Both cylinders of a two-stage air compressor are in this part, 1,000 a year. Lengthwise positions start at the large cylinder's axis; heights start at the underside.

- Pistons of 120 and 63 mm run in it, the small one's axis at −100 mm. Their crowns rise to 125.5 mm.
- The valve plate is bolted on above a 1 mm gasket and must clear the crowns by 0.8 to 2 mm.
- Six M10 head bolts come down at (±56, 56), (±60, −60) and (±48, −140), reaching 20 to 23 mm into the part.
- Six M10 bolts hold it to the crankcase at 86 mm to each side, at 56, −88 and −144.
- Pressure reaches 5 bar in the large cylinder and 15 bar in the small one.
- A fan blows lengthwise from the small cylinder's end.
- An air header hangs on one side, 87 mm from the centre plane, at heights of 64 to 126 mm.
- The pistons, with rings fitted, enter from below.

The bores must resist ring wear and shed heat, so this is one grey iron casting, bored and honed. At 126 mm high it leaves 1.5 mm above the pistons.

The barrels have 8 mm walls. Pressure needs far less: 1.5 × 31.5 / 8 = 6 MPa in the small one. Five fins stand out 16 mm round each barrel at 16 mm spacing, level, so that the fan's air runs between them. On the large barrel they reach 84 mm from the centre plane, inside the header's 87 mm.

The block is cast on its side round two cores, and the pattern draws sideways. The fins therefore lie along the draw, and the flanges thin toward their edges.

The top flange is about 20 mm thick and tapped right through for the head bolts. The foot is 13 mm under its spot-faced bolt seats. A 1.5 mm chamfer below each bore leads the rings in as the block comes down. It does not close them by itself: its mouth at the large bore is 120 + 2 × 1.5 = 123 mm wide, and a free ring with a gap of a tenth of the bore is about 120 + 12 / π = 124 mm across. A split clamping band must hold the rings closed on each piston until they have entered.

CAD program (FreeCAD, mm):

```python
"""Cylinder block. The large cylinder's axis is at y = 26, so y here is the brief's lengthwise position plus 26; z = 0 is the underside."""

import math

import FreeCAD as App
import Part
from FreeCAD import Vector

M10 = (10, 1.5, 8.5)
M10_CLEAR = 11
CAST_FILLET = 3
LOW_BORE = 120
HIGH_BORE = 63
LOW_Y = 26
HIGH_Y = -74
CASE_L = 240
BLOCK_H, BLOCK_WALL, BLOCK_FOOT, BLOCK_FLANGE, FIN_OUT, FIN_ZS = 126, 8, 13, 20, 16, (28, 44, 60, 76, 92)
LEAD_IN = 1.5
SPOT_FACE = 20
BLOCK_BOLTS = [(x, y) for x in (-86, 86) for y in (82, -62, -118)]
DECK_OUTLINE = [(0, 102), (72, 98), (76, -44), (63, -131), (0, -135)]  # right half of block, plate and head
HEAD_BOLTS = [(side * x, y) for x, y in ((56, 82), (60, -34), (48, -114)) for side in (-1, 1)]


def mirrored(half):
    """A whole outline from its right half, which runs from the top of the middle line to its bottom."""
    return [(-x, y) for x, y in half] + half[-2:0:-1]


CYLINDERS = [(LOW_Y, LOW_BORE), (HIGH_Y, HIGH_BORE)]
BLOCK_FOOT_OUTLINE = [(0, 103), (99, 99), (99, -135), (0, -139)]


def polygon_face(points):
    return Part.Face(Part.makePolygon(points + points[:1]))


def flange(outline, z, height, radius):
    """A plate with rounded corners; the corners on the middle line stay sharp."""
    plate = polygon_face([Vector(x, y, z) for x, y in mirrored(outline)]).extrude(Vector(0, 0, height))
    corners = [e for e in plate.Edges if e.BoundBox.ZLength > 1 and abs(e.CenterOfMass.x) > 1]
    return plate.makeFillet(radius, corners)


def barrel(y, bore):
    """A finned barrel, with the roots of its fins rounded."""
    r = bore / 2 + BLOCK_WALL
    fins = [p for z in FIN_ZS for p in ((r, z - 4.3), (r + FIN_OUT, z - 1.8), (r + FIN_OUT, z + 1.8), (r, z + 4.3))]
    outline = [(0, BLOCK_FOOT), (r, BLOCK_FOOT), *fins, (r, BLOCK_H - 1), (0, BLOCK_H - 1)]
    points = [Vector(x, y, z) for x, z in outline]
    edges = []
    start = points[0]
    for before, corner, after in zip(points, points[1:], points[2:] + points[:1]):
        if abs(corner.x - r) < 1 and BLOCK_FOOT + 1 < corner.z < BLOCK_H - 2:  # root of a fin
            back = (before - corner).normalize()
            ahead = (after - corner).normalize()
            middle = (back + ahead).normalize()
            half_angle = back.getAngle(ahead) / 2
            setback = CAST_FILLET / math.tan(half_angle)
            arc_start = corner + back * setback
            arc_middle = corner + middle * (CAST_FILLET / math.sin(half_angle) - CAST_FILLET)
            arc_end = corner + ahead * setback
            edges.append(Part.LineSegment(start, arc_start).toShape())
            edges.append(Part.Arc(arc_start, arc_middle, arc_end).toShape())
            start = arc_end
        else:
            edges.append(Part.LineSegment(start, corner).toShape())
            start = corner
    edges.append(Part.LineSegment(start, points[0]).toShape())
    return Part.Face(Part.Wire(edges)).revolve(Vector(0, y, 0), Vector(0, 0, 1), 360)


def block_body():
    """The outside as cast; it is drawn from the sand along x, so the flanges thin toward their sides."""
    foot = flange(BLOCK_FOOT_OUTLINE, 0, BLOCK_FOOT + 5, 12)
    deck = flange(DECK_OUTLINE, BLOCK_H - BLOCK_FLANGE - 3, BLOCK_FLANGE + 3, 14)
    gap_outline = mirrored([(0, BLOCK_H - BLOCK_FLANGE - 2), (100, BLOCK_H - BLOCK_FLANGE + 1), (100, BLOCK_FOOT + 1), (0, BLOCK_FOOT + 4)])
    gap = polygon_face([Vector(x, CASE_L, z) for x, z in gap_outline]).extrude(Vector(0, -2 * CASE_L, 0))
    body = foot.fuse(deck).cut(gap)
    for y, bore in CYLINDERS:  # finned barrels
        body = body.fuse(barrel(y, bore))
    # the barrels meet the flanges in ellipses, well inside those at the flange corners
    joints = [e for e in body.Edges if isinstance(e.Curve, Part.Ellipse) and abs(e.CenterOfMass.x) < 55]
    return body.makeFillet(CAST_FILLET, joints)


block = block_body()
for y, bore in CYLINDERS:  # the chamfer leads the rings in
    outline = [(0, 0), (bore / 2 + LEAD_IN, 0), (bore / 2, LEAD_IN), (bore / 2, BLOCK_H), (0, BLOCK_H)]
    section = polygon_face([Vector(x, y, z) for x, z in outline])
    block = block.cut(section.revolve(Vector(0, y, 0), Vector(0, 0, 1), 360))
for x, y in BLOCK_BOLTS:
    block = block.cut(Part.makeCylinder(M10_CLEAR / 2, BLOCK_FOOT, Vector(x, y, 0)))
    block = block.cut(Part.makeCylinder(SPOT_FACE / 2, 6, Vector(x, y, BLOCK_FOOT)))
for x, y in HEAD_BOLTS:
    block = block.cut(Part.makeCylinder(M10[0] / 2, BLOCK_FLANGE + 3, Vector(x, y, BLOCK_H - BLOCK_FLANGE - 3)))

result = block
Part.show(result)
```
